A mower's plastic drive wheel must take its torque from a steel shaft without wearing loose. This part sits between them, and the wheel is moulded round it.

- Shaft seat: 10 mm diameter with two flats 7.8 apart, 15.5 long, starting at a 12 mm shoulder.
- An M8 nut with a washer, 16 mm across, presses the part against the shoulder. The clamped length must exceed the seat's, so that the nut never lands on the shaft.
- Torque: 9 N m at worst, in both directions.
- The wheel's plastic is ASA; keep the pressure on it under 15 MPa.
- Wet grass and fertiliser.
- 20,000 a year.

On the shaft's flats, 9 N m presses with a peak near 90 MPa, which steel bears and ASA does not. So the part has to spread it. A hexagon 24 mm across and 16 long brings the peak on the plastic down to about 8 MPa: 390 N on half of each face, 5.8 × 16 mm.

The length of 16 is 0.5 more than the seat, so the nut clamps steel against steel. The bore is 10.04 mm with flats 8 apart. That leaves 0.2 of play for assembly, and the clamping takes it out in use.

Outline and bore are the same from end to end, so the part can be pressed in one level and sintered, with no machining. At 20,000 a year that beats milling a hexagon and broaching its bore. Stainless powder suits the wet. The six corners are rounded at 2 mm, since sharp ones would start cracks in the plastic round them.

The part in build123d (millimetres):

```python
"""Wheel driver. The wheel is moulded round it; the nut clamps it against the shaft's shoulder.

z points outward from the wheel's inner face; the shoulder lies at z = 3.
"""

import math
from build123d import *

shaft_seat = (10, 8)
driver_flats = 24
driver_z = (3, 19)


def cuboid(x0, x1, y0, y1, z0, z1):
    return Solid.make_box(x1 - x0, y1 - y0, z1 - z0, Plane((x0, y0, z0)))


def pin(x, y, z0, z1, d, draft=0.6):
    """A round boss or core pin, d across at z0, tapering toward z1."""
    length = abs(z1 - z0)
    base = Plane((x, y, z0), x_dir=(1, 0, 0), z_dir=(0, 0, z1 - z0))
    if not draft:
        return Solid.make_cylinder(d / 2, length, base)
    return Solid.make_cone(d / 2, d / 2 - length * math.tan(math.radians(draft)), length, base)


def flatted(d, flats, z0, z1):
    return (pin(0, 0, z0, z1, d, 0) & cuboid(-flats / 2, flats / 2, -d, d, z0, z1)).solid()


(d, flats), (z0, z1) = shaft_seat, driver_z
with BuildPart() as driver:
    with BuildSketch(Plane.XY.offset(z0)) as section:
        RegularPolygon(driver_flats / 2, 6, major_radius=False)
        fillet(section.vertices(), 2)
    extrude(amount=z1 - z0)
    add(flatted(d + 0.04, flats, z0, z1), mode=Mode.SUBTRACT)

result = driver.part
```
